- One side of the bending hand of a robot's wrist, and the case of a gear pair. Datum: the bend axis, and the wrist's middle plane.
- It bolts to the hand's flat face, 66 mm from the plane. The hand has a 62 mm bore, 26 mm deep, on a second axis 130 mm further out.
- On the bend axis: a bearing 75 x 105 x 16 mm that steadies the hand and must float endways, then a 75 x 95 x 5 mm seal.
- On the second axis: two bearings of 47 x 14 mm, starting 44 and 74 mm from the plane. A mitre gear on the inner end of their shaft, inside the hand, pushes it away from the plane with up to 0.4 kN, and sideways with up to 1.5 kN.
- Two meshing gears, 134 mm over the teeth, one on each axis, 94 to 114 mm from the plane. Tooth force up to 0.5 kN.
- A flat lid closes the case. Oil inside, wash water outside. The flat joints get a film of flange sealant, and the 75 x 105 mm bearing has seals of its own.
- On the outside, opposite the second axis: an M10 thread for the cap of a dial gauge seat, 114 mm from the bend axis and 83 mm from the plane.
- Weight out here costs payload. 150 a year.

Two axes 130 mm apart and two round gears give the outline: two arcs joined by straight flanks. The chamber has a radius of 69 mm round the outer axis, 2 mm more than the gear, and 80 mm round the bend axis.

Weight counts, so it is sand cast in A356. The gear room and rough bores come from cores, and the seats and the rim are milled. The rim for the lid lies 120 mm from the plane, 6 mm past the gears, with eight M6 threads.

A 62 mm spigot, 23 mm long, fits the hand's bore. It sets the second axis and holds the inner 47 mm bearing inside itself, so no extra width is needed. Four M10 screws with hard washers hold the cheek, since aluminium would creep under bare heads.

The 105 mm seat is 16.5 mm deep for a 16 mm bearing, which leaves it room to float.

CAD program (CadQuery, mm):

```python
"""Far cheek."""

import math
import cadquery as cq

STOCK = 3  # on the machined faces of castings
PRESS = 0.02
LEAD = 0.5
PITCH = {6: 1, 10: 1.5}
TAP_DRILL = {6: 5, 10: 8.5}
CLEAR = {10: 11}
WASHER = {10: (20, 2)}  # hard washers, captive on the screws that carry an axis through aluminium: outside, thickness
MODULE_W = 2
WHEEL_W = 65
FLOAT = 1  # half of this is the room that the 75 x 105 mm bearing has to float endways
FAR_Y = (66, 120)
FAR_R = 108
FAR_END_R = 82
LAY_X = MODULE_W * WHEEL_W  # the second axis, from the bend axis
FAR_BOLTS = [(LAY_X + x, z) for x, z in ((36, 42), (-8, 44), (-8, -44), (36, -42))]
FAR_COVER_BOLTS = [(-90, 0), (LAY_X + 75, 0), *[(x, s * z) for x, z in ((-45, 78), (65, 80), (LAY_X + 44, 61)) for s in (1, -1)]]
CROSS_BEARINGS = (44, 74)
FAR_FLOOR = CROSS_BEARINGS[1] + 14
GAUGE_SEAT = cq.Plane((-FAR_R - 6, FAR_Y[0] + 17, 0), (0, 1, 0), (-1, 0, 0))


def polar(r, degrees):
    return r * math.cos(math.radians(degrees)), r * math.sin(math.radians(degrees))


def facing(y, x=0):
    """The workplane through a point that looks along +y."""
    return cq.Workplane(cq.Plane((x, y, 0), (1, 0, 0), (0, 1, 0)))


def belt(y, r0, r1, span):
    """The outline round two circles, the second one span along x."""
    a = math.degrees(math.acos((r0 - r1) / span))
    (px, py), (qx, qy) = polar(r0, a), polar(r1, a)
    return (
        facing(y)
        .moveTo(px, py)
        .threePointArc((-r0, 0), (px, -py))
        .lineTo(span + qx, -qy)
        .threePointArc((span + r1, 0), (span + qx, qy))
        .close()
    )


def disc(d, start, end, x=0):
    return facing(start, x).circle(d / 2).extrude(end - start)


def tapped(plane, points, size, depth):
    """Drills for tapped holes, with the thread at its full diameter."""
    d, deep = TAP_DRILL[size], depth + 3 * PITCH[size]
    drill = (
        cq.Workplane("XZ")
        .polyline([(0, -deep - 0.3 * d), (d / 2, -deep), (d / 2, -depth), (size / 2, -depth), (size / 2, 1), (0, 1)])
        .close()
        .revolve(360, (0, 0, 0), (0, 1, 0))
        .val()
    )
    return plane.pushPoints(points).eachpoint(lambda at: drill.moved(at), True)


# casting, faced on both sides
outside = cq.Workplane(
    obj=cq.Solid.makeLoft(
        [
            belt(FAR_Y[0] - STOCK, FAR_R + 4, FAR_END_R + 1, LAY_X).val(),
            belt(FAR_Y[1] + STOCK, FAR_R - 2, FAR_END_R, LAY_X).val(),
        ],
        True,
    )
)
cheek = outside.intersect(facing(FAR_Y[0]).rect(500, 500).extrude(FAR_Y[1] - FAR_Y[0]))

# spigot and gauge seat
SPIGOT_D = 62 - PRESS
cheek = cheek.union(disc(SPIGOT_D, CROSS_BEARINGS[0] - 1, FAR_Y[0], LAY_X))
cheek = cheek.union(cq.Workplane(GAUGE_SEAT).rect(32, 40).extrude(-15).edges("|X").fillet(5))

# room under the cover
cheek = cheek.cut(belt(FAR_FLOOR + STOCK, 80, 69, LAY_X).extrude(FAR_Y[1] + 25 - FAR_FLOOR - STOCK))

# bearing and seal
cheek = cheek.cut(disc(105, FAR_Y[0], FAR_Y[0] + 16 + FLOAT / 2))
cheek = cheek.cut(disc(95, FAR_Y[0] + 16, FAR_Y[0] + 26))

# two sliding seats for 6204 bearings, with a shoulder between them; the inner one takes the mitre gear's thrust
cheek = cheek.cut(disc(60, FAR_FLOOR, FAR_FLOOR + STOCK + 1, LAY_X))
cheek = cheek.cut(disc(41, 25, FAR_Y[1], LAY_X))
cheek = cheek.cut(disc(47, CROSS_BEARINGS[0] - 1, CROSS_BEARINGS[0] + 14, LAY_X))
cheek = cheek.cut(disc(47, FAR_FLOOR - 14.2, FAR_FLOOR, LAY_X))

# leads on the spigot and the fitting bores
LEADS = [(SPIGOT_D, CROSS_BEARINGS[0] - 1), (105, FAR_Y[0]), (47, FAR_FLOOR)]
cheek = (
    cheek.edges("%CIRCLE")
    .filter(lambda e: any(abs(2 * e.radius() - d) < 0.01 and abs(e.Center().y - y) < 0.01 for d, y in LEADS))
    .chamfer(LEAD)
)

# screws
cheek = (
    cheek.copyWorkplane(facing(FAR_FLOOR + STOCK))
    .pushPoints(FAR_BOLTS)
    .cboreHole(CLEAR[10], WASHER[10][0] + 1, 14)
)
cheek = cheek.cut(tapped(facing(FAR_Y[1]), FAR_COVER_BOLTS, 6, 12))
cheek = cheek.cut(tapped(cq.Workplane(GAUGE_SEAT), [(0, 0)], 10, 16))

result = cheek
```
